Three motor leads run along the top of each arm of a quadcopter, close below a spinning propeller. They need a cover that holds them down.

- The arm is flat on top and 13 mm wide.
- Each lead is 2.2 mm across; they lie side by side at 2.25 mm pitch, on the arm's middle.
- Measured from the motor's axis toward the body, screw heads on the arm end at 43 mm and the edge of the deck begins at 144 mm. The leads climb on to the deck there, and need some free length.
- The leads enter at one end and leave at the other, and carry up to 30 A, the motor's steady rating, so air should reach them.
- Sun, wind and vibration.
- Four to a craft, 40,000 a year.

ASA keeps its strength and colour in sunlight, and a channel of one section is easy to mould, so that settles material and process.

The channel is open below and at both ends. It is 13 mm wide at the foot, like the arm, and 12 mm at the top, so the sides lean in and release from the mould. With 1.1 mm walls and a height of 3.5 mm, 2.4 mm is left inside for the 2.2 mm leads. Across, the three take 6.7 mm, well within the room.

It is 86 mm long, from 48 to 134 mm from the motor. That clears the screw heads by about 5 mm and leaves the leads about 10 mm to rise to the deck.

At 30 A a lead of 0.021 ohm/m gives off about 1.6 W under the cover. Ten windows, 4.8 x 7.5 mm at 8 mm pitch, open the roof to the propeller's air. Bars of 3.2 mm between them still hold the leads down.

The cover itself is glued to the arm once the leads lie in place. Its two feet, each 1.1 mm wide and 86 mm long, give about 190 mm² for an elastic polyurethane adhesive, which yields to vibration and to the plastic's greater growth in the heat. A loose cover could fly into the propeller, so both feet are glued over their whole length, on a clean, grease-free arm.

CAD program (CadQuery, mm):

```python
"""Lead cover. A flat-topped channel with a row of oblong windows; z = 0 is the top of the arm, x = 0 the motor's axis, and the body lies toward -x."""

import cadquery as cq

SHUT_OFF = 3
ARM_W = 13
COVER_FROM, COVER_TO, COVER_H, COVER_TOP_W, COVER_WALL = -134, -48, 3.5, 12, 1.1  # over the motor leads, on top of the arm
COVER_WINDOWS, COVER_WINDOW, COVER_PITCH = 10, (4.8, 7.5, 0.5), 8


def cover_room():
    """For three leads side by side."""
    foot, top = ARM_W / 2 - COVER_WALL, COVER_TOP_W / 2 - COVER_WALL
    return (
        cq.Workplane("YZ", origin=(COVER_FROM, 0, 0))
        .polyline([
            (foot, -COVER_WALL), (foot, 0), (top, COVER_H - COVER_WALL),
            (-top, COVER_H - COVER_WALL), (-foot, 0), (-foot, -COVER_WALL),
        ])
        .close()
        .extrude(COVER_TO - COVER_FROM)
        .edges("|X").edges(">>Z[1]").fillet(1)
        .edges("|X and >Z").fillet(0.5)
    )


length, middle = COVER_TO - COVER_FROM, (COVER_FROM + COVER_TO) / 2
window_row = (
    cq.Sketch()
    .rarray(COVER_PITCH, 1, COVER_WINDOWS, 1)
    .rect(*COVER_WINDOW[:2])
    .reset()
    .vertices()
    .fillet(COVER_WINDOW[2])
)
windows = (
    cq.Workplane("XY", origin=(middle, 0, COVER_H))
    .placeSketch(window_row)
    .extrude(-COVER_WALL, taper=SHUT_OFF)
)
cover = (
    cq.Workplane("YZ", origin=(COVER_FROM, 0, 0))
    .polyline([
        (-ARM_W / 2, 0), (ARM_W / 2, 0),
        (COVER_TOP_W / 2, COVER_H), (-COVER_TOP_W / 2, COVER_H),
    ])
    .close()
    .extrude(length)
    .edges("|X and >Z").fillet(COVER_WALL)
    .cut(cover_room())
    .cut(windows)
)

result = cover
```
